Design a toothed track that keeps a sliding wall in step with its other corners. It lies on a 1.2 mm steel plate. Datum: plate surface, track middle, y outward.

Two pinions roll ±120 mm along it. Both have 14 teeth, module 1, 20 degrees, profile shift 0.3. One has a horizontal axis 10.55 mm above the plate, with teeth from y = -16 to -8; the track must also keep it from drifting outward. The other has an upright axis at y = 9.3, with teeth from 3 to 11 mm high. Tooth load is 30 N.

The plate has slots 4 mm wide. Five are centred on y = -4.7 at x = 0, ±60 and ±120, and are 17.96, 19.16 and 20.36 mm long. Four are centred on y = -18 at x = ±39 and ±117, and are 10.74 and 12.3 mm long. A slider straddles the track from y = -20.4 to 18.1. The track must be static-dissipative, run dry and stand 80 °C. 40,000 a year.

Two rows of teeth, one facing up and one facing outward, can be moulded in one piece with both in the line of draw. I choose PP ESD: it conducts, and it bends enough for snap tabs.

With the 0.3 shift, the rack tips lie 6.3 mm from each pinion's axis. That puts the upper tips at 10.55 - 6.3 = 4.25 mm above the plate and the outer tips at y = 3. The rows have 82 teeth, 258 mm, on a 266 mm track. The rail behind the outer row is 10 mm high, cored from below, and its inner face at y = -7.5 stops the horizontal pinion from drifting.

Barbed tabs enter the nine slots. The five long ones spring from the rail's roof, so passing a 0.6 mm barb strains them by about 1.5 x 1.4 x 0.6 / 9.4² = 1.4 %. The middle tab, 18 mm in 17.96, locates the track. An end tab moves about 120 x 60 K x 10^-4 = 0.7 mm when warm and has 1.18 mm each side.

The model, in CadQuery:

```python
"""Track."""

from math import pi, radians, tan
import cadquery as cq

DRAFT, BOSS_DRAFT = 0.6, 1
PLAY = 0.2
EDGE = 0.5
SHEET = 1.2
MODULE, PRESSURE = 1, radians(20)
BACKLASH = 0.1
TOOTH_H = 2.25 * MODULE
FACE = 8
TRACK_L = 266
STEP_L = 258
TRACK_T = 2
RACK_TEETH = 82
STEP_Y, RAIL_Y, RAIL_TIPS, LEDGE_Y = -20, -7.5, 3, 14
RAIL_H, RAIL_WALL, RAIL_ROOT = TRACK_T + FACE, 1.6, RAIL_TIPS - TOOTH_H
TAB_T = 1.4
SHORT_TAB_T = 3
TAB_H = 3.7
BARB, BARB_Z, BARB_WINDOW = 0.6, -SHEET - PLAY, 2
TAB_ROWS = ((-2.7, 1, 5, 60, 18), (STEP_Y, -1, 4, 78, 10))  # barbed face, the way it looks, count, pitch, length


def patch(length, y0, y1, z=0):
    """A rectangle centred along x, by its length and its two long sides."""
    return cq.Workplane("XY", origin=(0, (y0 + y1) / 2, z)).rect(length, abs(y1 - y0))


def flared(length, y0, y1, top):
    """A block from the barbs up to top, widening by the draft, with sharp corners."""
    height = top - BARB_Z
    growth = 2 * height * tan(radians(DRAFT))
    return (
        cq.Workplane("XY")
        .rect(length + growth, abs(y1 - y0) + growth)
        .extrude(height, taper=DRAFT)
        .rotate((0, 0, 0), (1, 0, 0), 180)
        .translate((0, (y0 + y1) / 2, top))
    )


def row(shape, count, pitch, y=0, z=0):
    """Copies of a shape along x."""
    return (
        cq.Workplane("XY", origin=(0, y, z))
        .rarray(pitch, 1, count, 1)
        .eachpoint(lambda loc: shape.moved(loc))
    )


def rack_tooth(plane):
    """The outline of a tooth, standing on the plane's x axis."""
    tip = (pi * MODULE / 2 - BACKLASH) / 2 - MODULE * tan(PRESSURE)
    root = tip + (TOOTH_H + PLAY) * tan(PRESSURE)
    return (
        cq.Workplane(plane)
        .polyline([(-root, -PLAY), (root, -PLAY), (tip, TOOTH_H), (-tip, TOOTH_H)])
        .close()
    )


def barbed_tab(y, way, long):
    """The short tabs hook under the plate; the long ones spring from the rail's roof."""
    if way > 0:
        thick = TAB_T
        stem = flared(long, y, y - way * thick, RAIL_H - TRACK_T)
    else:
        thick = SHORT_TAB_T
        stem = patch(long, y, y - way * thick, BARB_Z).extrude(-BARB_Z)
    barb = [(-thick, BARB_Z), (-thick, -TAB_H), (-PLAY, -TAB_H), (BARB, BARB_Z - BARB), (BARB, BARB_Z)]
    hook = (
        cq.Workplane("YZ")
        .polyline([(y + way * out, z) for out, z in barb])
        .close()
        .extrude(long / 2, both=True)
    )
    return stem.union(hook).edges("<Z and |Y").chamfer(EDGE)


lean = RAIL_H * tan(radians(DRAFT))

track = patch(STEP_L, STEP_Y, RAIL_Y + PLAY).extrude(TRACK_T, taper=BOSS_DRAFT)
track = track.union(patch(TRACK_L, RAIL_Y, LEDGE_Y).extrude(TRACK_T))

# Rail with an end wall each side, cored from below
end, inner = TRACK_L / 2, TRACK_L / 2 - TRACK_T
rail = (
    cq.Workplane("XY", origin=(0, 0, TRACK_T))
    .polyline([
        (-end, RAIL_Y), (end, RAIL_Y), (end, LEDGE_Y), (inner, LEDGE_Y),
        (inner, RAIL_ROOT + lean), (-inner, RAIL_ROOT + lean), (-inner, LEDGE_Y), (-end, LEDGE_Y),
    ])
    .close()
    .extrude(FACE, taper=DRAFT)
)
core = patch(2 * inner, RAIL_Y + RAIL_WALL, RAIL_ROOT - RAIL_WALL).extrude(RAIL_H - TRACK_T, taper=DRAFT)
track = track.union(rail).cut(core)

for y, way, count, pitch, long in TAB_ROWS:
    track = track.union(row(barbed_tab(y, way, long).val(), count, pitch))

# The room over the barbs of the long tabs
y, way, count, pitch, long = TAB_ROWS[0]
window = flared(long, y, y + way * BARB_WINDOW, RAIL_H)
for place in row(window.val(), count, pitch).vals():
    track = track.cut(cq.Workplane(obj=place))

# Teeth on the rail's outer face and on the step
rail_tooth = rack_tooth("XY").extrude(FACE, taper=DRAFT).val()
step_tooth = rack_tooth("XZ").extrude(STEP_Y - RAIL_Y).val()
track = track.union(row(rail_tooth, RACK_TEETH, pi * MODULE, RAIL_ROOT, TRACK_T))
track = track.union(row(step_tooth, RACK_TEETH, pi * MODULE, STEP_Y + PLAY, TRACK_T))

result = track
```
